This part closes the top of a power unit's hood, 1,550 mm above the ground. Positions are from the middle of the frame, right and rearward positive.

- The frame is 1,400 x 1,800 mm. Its 50 mm tubes run round the edge, and one crosses at the middle of the length.
- M8 threads lie in the side tubes at x = ±675, y = 0, ±390 and ±780.
- Two tank-top oil filters stand below at (150, -300) and (130, 500). Their flanges are 144 mm across and their lids end 154 mm under the roof. The bowls are 300 mm deep, and their elements are drawn upward. Oil is filled in at the first.
- Each filter must be reached without taking the roof off. Loose covers 360 mm square are available, with four holes 165 mm from the middle on the centre lines, for M8 wing screws.
- A radio antenna with an M12 stud goes at (560, 700).
- Yearly need: 40.

An element from a 300 mm deep bowl can't come out in 154 mm of height, so each filter needs its own hatch overhead. The openings are 300 mm square and centred on the filters. That leaves 78 mm round each flange for hands and a filling can, and 30 mm of overlap under the covers. Both openings stay at least 125 mm from the middle cross tube, so the sheet keeps its support.

The part is one flat piece of 2 mm DC01, laser-cut and powder-coated. Tubes carry all its edges and its middle, which makes folded stiffeners unnecessary. Ten 9 mm holes along the sides hold it; the front and rear edges just rest on their tubes.

Round each opening, four 11 mm holes take rivet nuts for the wing screws, as the sheet is too thin for threads. A 12.5 mm hole takes the antenna. The roof is flat and its hatches have no gasket, so some rain can get in.

The model, in CadQuery:

```python
"""Roof."""

import cadquery as cq

UNIT_W = 1400
UNIT_L = 1800
TUBE = 50
PANEL_T = 2
SIDE_BOLT_Y = [UNIT_L / 2 + 390 * k for k in range(-2, 3)]
SERVICE_HOLE = 300
SERVICE_SCREWS = [(165, 0), (0, 165), (-165, 0), (0, -165)]
ANTENNA_AT = (560, 700)
TANK_X = 320
TANK_Y = 980
FILTER_AT = ((-170, -380), (-190, 420))
RIVET_NUT = {6: (9, 14), 8: (11, 16)}  # body and length
CLEAR = {3: 3.4, 4: 4.5, 5: 5.5, 6: 6.6, 8: 9, 10: 11, 12: 13.5, 16: 17.5}
SIDES = (-1, 1)

SIDE_BOLTS = [y - UNIT_L / 2 for y in SIDE_BOLT_Y]
ROOF_BOLTS = [(side * (UNIT_W - TUBE) / 2, y) for side in SIDES for y in SIDE_BOLTS]


def service_openings(*centres):
    """Square openings in a panel, with the holes for their covers' rivet nuts."""
    screws = [(x + dx, y + dy) for x, y in centres for dx, dy in SERVICE_SCREWS]
    return (
        cq.Workplane("XY")
        .pushPoints(centres)
        .rect(SERVICE_HOLE, SERVICE_HOLE)
        .extrude(PANEL_T)
        .edges("|Z")
        .fillet(20)
        .pushPoints(screws)
        .circle(RIVET_NUT[8][0] / 2)
        .extrude(PANEL_T)
    )


ROOF_HATCHES = [(TANK_X + x, TANK_Y + y - UNIT_L / 2) for x, y in FILTER_AT]  # the filters' elements come out, and the oil goes in, through these

result = (
    cq.Workplane("XY")
    .rect(UNIT_W, UNIT_L)
    .extrude(PANEL_T)
    .edges("|Z")
    .fillet(8)
    .faces(">Z")
    .workplane(origin=(0, 0, 0))
    .pushPoints(ROOF_BOLTS)
    .hole(CLEAR[8])
    .pushPoints([ANTENNA_AT])
    .hole(12.5)
    .cut(service_openings(*ROOF_HATCHES))
)
```
